- Carries a 38 kg battery pack in and out of a vehicle's side bay.
- Datum: x outward from the vehicle's middle, heights from the bay's floor.
- Pack: x 80 to 498, 273.6 mm wide, underside at 18. Its plugs point inward from its back end and must reach a socket. M6 threads in its sides at x 180 and 440, height 87. Below 42 mm from its underside it is 4 mm narrower on each side.
- Two slides: faces 280 mm apart, centreline at height 47, top edge at 73.5; M6 threads at x 110, 286 and 462.
- Opening in the hull: 320 mm wide, from height 13 to 168.
- Shocks of 4 g; some damp.
- 50 a year.

A channel does the whole job: a floor under the pack and a wall against each slide. It is laser cut from 3 mm 5052-H32 and bent twice. Both ends stay open, so the plugs reach their socket and the pack's front stays free to grip.

Outside it measures 280 mm, which leaves 274 mm for the 273.6 mm pack. The walls are 85 mm high. That brings the pack's screws above the slides, where a key reaches them once the drawer is out. The slide screws go in from inside, and their heads lie in the pack's narrower foot.

If the pack's screws carried nothing, a 4 g shock would put 1.5 kN on the floor. Over a 274 mm span that is 51 Nm on 627 mm³, or 81 MPa, well below yield.

The model, in FreeCAD:

```python
"""Drawer tray. z = 0 is its underside, 15 above the bay's floor; TRAY_Z and SLIDE_Z are heights from the ground."""

import math

import FreeCAD as App
import Part
from FreeCAD import Vector

CLEAR = {3: 3.4, 4: 4.5, 5: 5.5, 6: 6.6, 8: 9, 10: 11, 12: 13, 20: 20.5, 32: 32.5}
COVER_T = 3
TRAY_X, TRAY_Y, TRAY_Z, TRAY_H = (76, 498), 140, 366, 85
SLIDE_Z = 398
TRAY_SCREW_XS = (110, 286, 462)
PACK_SCREWS = [(180, 72), (440, 72)]

TRAY_SCREWS = [(x, SLIDE_Z - TRAY_Z) for x in TRAY_SCREW_XS]

flat, root, (back, front) = TRAY_Y - 2 * COVER_T, 2 * COVER_T, TRAY_X


def line(*points):
    """The edges through (y, z) points at the back end of the tray."""
    points = [Vector(back, y, z) for y, z in points]
    return [Part.LineSegment(a, b).toShape() for a, b in zip(points, points[1:])]


def bend(side, r):
    """A quarter circle from the floor up to the wall on one side."""
    points = [
        Vector(back, side * (flat + r * math.sin(a)), root - r * math.cos(a))
        for a in (0, math.pi / 4, math.pi / 2)
    ]
    return [Part.Arc(*points).toShape()]


inside = TRAY_Y - COVER_T
section = Part.Wire(
    line((-flat, 0), (flat, 0))
    + bend(1, root)
    + line((TRAY_Y, root), (TRAY_Y, TRAY_H), (inside, TRAY_H), (inside, root))
    + bend(1, COVER_T)
    + line((flat, COVER_T), (-flat, COVER_T))
    + bend(-1, COVER_T)
    + line((-inside, root), (-inside, TRAY_H), (-TRAY_Y, TRAY_H), (-TRAY_Y, root))
    + bend(-1, root)
)
tray = Part.Face(section).extrude(Vector(front - back, 0, 0))

# each screw hole goes through both walls
holes = [
    Part.makeCylinder(CLEAR[6] / 2, 2 * TRAY_Y + 2, Vector(x, -TRAY_Y - 1, z), Vector(0, 1, 0))
    for x, z in PACK_SCREWS + TRAY_SCREWS
]

result = tray.cut(holes)
Part.show(result)
```
